- Carries all connectors on the front of a wafer robot's column. Datum: turning axis, deck; x right, y rear, z up.
- Panel parts at (x, z): pressure switches, body 35.6 mm square for a 36 mm cut-out, bezel 40, (±22.3, 156); M14 unions for 6 mm tube (±21, 111); D-subs, openings 26.4 × 9.6 mm (±21.2, 88.5), jack posts ±16.66 beside; square connectors 20 and 22.5 × 24 mm (∓21, 55.5), M2.5 screws 20 mm above and below; M4 earth post (−39, 36).
- Unions stand 23 mm proud; the limit is 200 mm from the axis, unplugged.
- Switches with hose elbows reach 33 mm behind the panel's face. The lift's chain carrier sweeps to y −122.
- Front cover: inner face y −123.5, window 96.5 mm wide, top z 184; M3 screws (±52.5, 116).
- Base: M4 threads (±30, −115), under a spacer topped at z 20.
- Plugging forces; alcohol wiping.
- 300 a year.

Depth is squeezed from both sides. The switches need 33 mm behind the panel and the chain carrier comes to y −122, so I put the face at y −157, which leaves 2 mm. The unions then end 180 mm from the axis, inside the 200 mm limit.

Two 40 mm bezels side by side span 84.6 mm; a 95 mm box leaves about 5 mm beside them and fits the cover's window.

The box is one laser-cut blank of 1.5 mm stainless with six bends. Its corners stay unwelded, with seams of 0.3 mm at the top and 1.5 mm at the floor. Stainless needs no coating, so the earth post's washer bites on bare metal, where anodised aluminium would insulate.

The floor runs back as a foot and is screwed to the base, which takes the plugging forces. Ears, 13 mm wide and 90 mm high, lie behind the front cover and take its screws. Thin sheet holds no useful thread, so 4.2 mm holes take six clinch nuts. The two holes in the ears end 1.4 mm from the bend, and a hole nearer than about 3 mm, twice the sheet, is pulled out of round. The blank therefore has them at 3 mm only, which leaves 0.6 mm all round to clean up what the bend pulls; they are drilled and reamed to 4.2 mm after bending, from behind, where the box's sides are out of the way, and then take their nuts. The model is the finished box, with all six holes at 4.2 mm; a blank unfolded from it gets them so too, and these two must be set to 3 mm in its cutting file.

CAD program (CadQuery, mm):

```python
"""Utility box. Its face is y = 0 and its underside z = 0. Clinch nuts in its ears take the front cover's screws."""

import cadquery as cq

SHEET, BEND_R, CLINCH_D = 1.5, 1.5, 4.2
CLEAR = {2: 2.4, 2.5: 2.9, 3: 3.4, 4: 4.5, 5: 5.5, 6: 6.6, 8: 9}


def grid(xs, ys):
    return [(x, y) for x in xs for y in ys]


def both(*sizes):
    return [side * size for size in sizes for side in (-1, 1)]


WIDTH = 250
HALF = WIDTH / 2
BOX_W, BOX_D, BOX_Z0, BOX_Z1 = 95, 32, 20, 181
BOX_Y = -HALF - BOX_D
BOX_SCREWS = grid(both(52.5), [116])
BOX_EAR_W, BOX_EAR_H, BOX_FOOT = 13, 90, 18
BOX_FOOT_SCREWS = grid(both(30), [-HALF + 10])
SWITCHES = grid(both(22.3), [156])
SWITCH_CUTOUT = 36
UNIONS = grid(both(21), [111])
UNION_D = 14
DSUBS, DSUB_POSTS = grid(both(21.2), [88.5]), both(16.66)  # D-sub shell A, 15 pins
SOCKETS = grid(both(21), [55.5])
SOCKET_W = (20, 22.5)
SOCKET_H = 24
SOCKET_SCREWS = both(20)
EARTH = (-39, 36)
JACK_POSTS = [(x + dx, z) for x, z in DSUBS for dx in DSUB_POSTS]
SOCKET_HOLES = [(x, z + dz) for x, z in SOCKETS for dz in SOCKET_SCREWS]
BOX_CUTOUTS = [(SWITCHES, (SWITCH_CUTOUT, SWITCH_CUTOUT)), (DSUBS, (26.4, 9.6)), *[([p], (w + 0.6, SOCKET_H + 0.6)) for p, w in zip(SOCKETS, SOCKET_W)]]
BOX_HOLES = [(UNIONS, UNION_D + 0.5), (JACK_POSTS, 3.2), ([EARTH], CLEAR[4])]


def block(xs, ys, zs):
    return (
        cq.Workplane("XY")
        .box(xs[1] - xs[0], ys[1] - ys[0], zs[1] - zs[0], centered=False)
        .translate((xs[0], ys[0], zs[0]))
    )


BOX_H, BOX_SIDE, BOX_EAR_Y, BOX_EAR_Z = BOX_Z1 - BOX_Z0, BOX_D + SHEET - BEND_R, BOX_D + SHEET, BOX_SCREWS[0][1] - BOX_Z0
BOX_RELIEF, BOX_SEAM = 0.5, 0.3  # past the bends; between the flanges, which are left unwelded

half, bend = BOX_W / 2, BEND_R + SHEET


def face(points):
    return [(x, z - BOX_Z0) for x, z in points]


# Face, top flange and foot
channel = (
    cq.Workplane("YZ", origin=(bend - half, 0, 0))
    .polyline([
        (BOX_SIDE, BOX_H), (0, BOX_H), (0, 0), (BOX_D + BOX_FOOT, 0),
        (BOX_D + BOX_FOOT, SHEET), (SHEET, SHEET), (SHEET, BOX_H - SHEET), (BOX_SIDE, BOX_H - SHEET),
    ])
    .close()
    .extrude(2 * (half - bend))
    .edges("|X and >>Y[1]").fillet(BEND_R)
    .edges("|X and <Y").fillet(bend)
)
top = block((-half, half), (bend + BOX_RELIEF, BOX_SIDE), (BOX_H - SHEET, BOX_H))

# Face and sides
sides = (
    cq.Workplane("XY", origin=(0, 0, bend))
    .polyline([
        (-half, BOX_SIDE), (-half, 0), (half, 0), (half, BOX_SIDE),
        (half - SHEET, BOX_SIDE), (half - SHEET, SHEET), (SHEET - half, SHEET), (SHEET - half, BOX_SIDE),
    ])
    .close()
    .extrude(BOX_H - 2 * bend)
    .edges("|Z and >>Y[1]").fillet(BEND_R)
    .edges("|Z and <Y").fillet(bend)
)

# Side flanges and ears
ear = (
    cq.Workplane("XY", origin=(0, 0, BOX_EAR_Z - BOX_EAR_H / 2))
    .polyline([
        (half - SHEET, BOX_D / 2), (half - SHEET, BOX_EAR_Y + SHEET), (half + BOX_EAR_W, BOX_EAR_Y + SHEET),
        (half + BOX_EAR_W, BOX_EAR_Y), (half, BOX_EAR_Y), (half, BOX_D / 2),
    ])
    .close()
    .extrude(BOX_EAR_H)
    .edges(cq.selectors.NearestToPointSelector((half, BOX_EAR_Y, BOX_EAR_Z))).fillet(BEND_R)
    .edges("|Z and <X and >Y").fillet(bend)
)
flanks = (
    block((half - SHEET, half), (bend + BOX_RELIEF, BOX_SIDE), (0, BOX_H - SHEET - BOX_SEAM))
    .union(ear)
    .mirror("YZ", union=True)
)

box = channel.union(top).union(sides).union(flanks)

for points, size in BOX_CUTOUTS:
    box = box.cut(cq.Workplane("XZ").pushPoints(face(points)).rect(*size).extrude(-SHEET))
for points, d in BOX_HOLES + [(SOCKET_HOLES, CLINCH_D)]:
    box = box.cut(cq.Workplane("XZ").pushPoints(face(points)).circle(d / 2).extrude(-SHEET))
box = box.cut(
    cq.Workplane("XZ", origin=(0, BOX_EAR_Y, 0))
    .pushPoints(face(BOX_SCREWS))
    .circle(CLINCH_D / 2)  # finished size: cut at 3 in the blank, drilled and reamed after bending
    .extrude(-SHEET)
)
box = box.cut(
    cq.Workplane("XY")
    .pushPoints([(x, y - BOX_Y) for x, y in BOX_FOOT_SCREWS])
    .circle(CLEAR[4] / 2)
    .extrude(SHEET)
)

result = box
```
